- Turns the pull of one servo into the push of three gripping fingers.
- Datum: servo axis, with the servo's horn at z = 0.
- Horn: 20 mm across, four M2 threads on a 14 mm circle, at 45, 135, 225 and 315 degrees. A button-head screw, 5.7 mm across, stands in its centre.
- Three crank pins at radius 12 mm, at 0, 120 and 240 degrees. Each has a knurled shank, 4.05 mm across and 3.8 mm long, and must stay fast.
- Flat links turn on these pins, 0.3 mm beyond the part's far face. Their eyes have a radius of 4.5 mm.
- Torque: 0.83 N m, all on one pin if one finger meets the rock first. That is 120 N on the pin, and 360 N if the servo ever stalls.
- It turns through 65 degrees. Grease and some dust.
- Six needed a year.

The pins must sit true and stay fast, so I choose 4 mm 6061-T6 and press them in. At stall one shank bears on 4 x 3.8 mm, and 360 N gives 24 MPa on average. The link pushes 4.2 mm above the shank's middle, which raises this to about 180 MPa at the hole's mouth, still under the yield of 6061-T6.

The blank is laser-cut: a 20 mm circle that matches the horn, with three lobes of 4 mm radius round the pins. Each pin keeps 2 mm of metal toward the edge, and the roots of the lobes are rounded by 2 mm. Toward the nearest screw, the pins at 120 and 240 degrees keep only 1.0 mm at the far face, between lead-in and countersink. The seated screw head backs this thin spot, and below the countersink the wall is 2.3 mm. A laser-cut hole isn't good enough for a press fit, so the pin holes are reamed in one jig, which also holds their spacing.

The links on the 120 and 240 degree pins pass over screws with only 0.3 mm of room. All four M2 heads are therefore countersunk. A 6.2 mm centre hole clears the servo's own screw. The part is anodised, with the reamed seats masked.

The model, in build123d:

```python
"""Drive disc."""

from build123d import *

M2_CLEAR = 2.4
M2_SINK = 4.5
LEAD_IN, FINE_LEAD_IN = 0.5, 0.3
FINGERS = (0, 120, 240)
ROUND_HORN_D, ROUND_HORN_HOLES, ROUND_HORN_ANGLES = 20, 14, range(45, 360, 90)  # standard round 25T horn with four M2 holes
DRIVE_T = 4
DRIVE_HOLE = 6.2
DRIVE_LOBE_R = 4
CRANK_R = 12
CRANK_PIN_D = 4
UP = (Align.CENTER, Align.CENTER, Align.MIN)


def turned(points, angles):
    """The points, repeated round the z axis."""
    return [tuple(Vector(*p).rotate(Axis.Z, a))[:2] for a in angles for p in points]


def bore(at, along, d, depth):
    with Locations(Plane(at, z_dir=along)):
        Cylinder(d / 2, depth, align=UP, mode=Mode.SUBTRACT)


def countersink(at, along, d, head):
    with Locations(Plane(at, z_dir=along)):
        Cone(head / 2, d / 2, (head - d) / 2, align=UP, mode=Mode.SUBTRACT)


def seat(at, along, d, depth, lead_in=LEAD_IN):
    """A bore with a lead-in."""
    bore(at, along, d, depth)
    countersink(at, along, d, d + 2 * lead_in)


def round_horn_holes():
    return turned([(ROUND_HORN_HOLES / 2, 0)], ROUND_HORN_ANGLES)


def drive_disc_outline():
    with BuildSketch(mode=Mode.PRIVATE) as outline:
        Circle(ROUND_HORN_D / 2)
        with PolarLocations(CRANK_R / 2, len(FINGERS)):
            SlotCenterToCenter(CRANK_R, 2 * DRIVE_LOBE_R)
        fillet(outline.vertices().sort_by_distance((0, 0, 0))[:6], 2)
    return outline.sketch


with BuildPart() as disc:
    with BuildSketch():
        add(drive_disc_outline())
        Circle(DRIVE_HOLE / 2, mode=Mode.SUBTRACT)
    extrude(amount=DRIVE_T)
    for x, y in turned([(CRANK_R, 0)], FINGERS):
        seat((x, y, DRIVE_T), (0, 0, -1), CRANK_PIN_D, DRIVE_T, FINE_LEAD_IN)
    for x, y in round_horn_holes():
        bore((x, y, DRIVE_T), (0, 0, -1), M2_CLEAR, DRIVE_T)
        countersink((x, y, DRIVE_T), (0, 0, -1), M2_CLEAR, M2_SINK)

result = disc.part
```
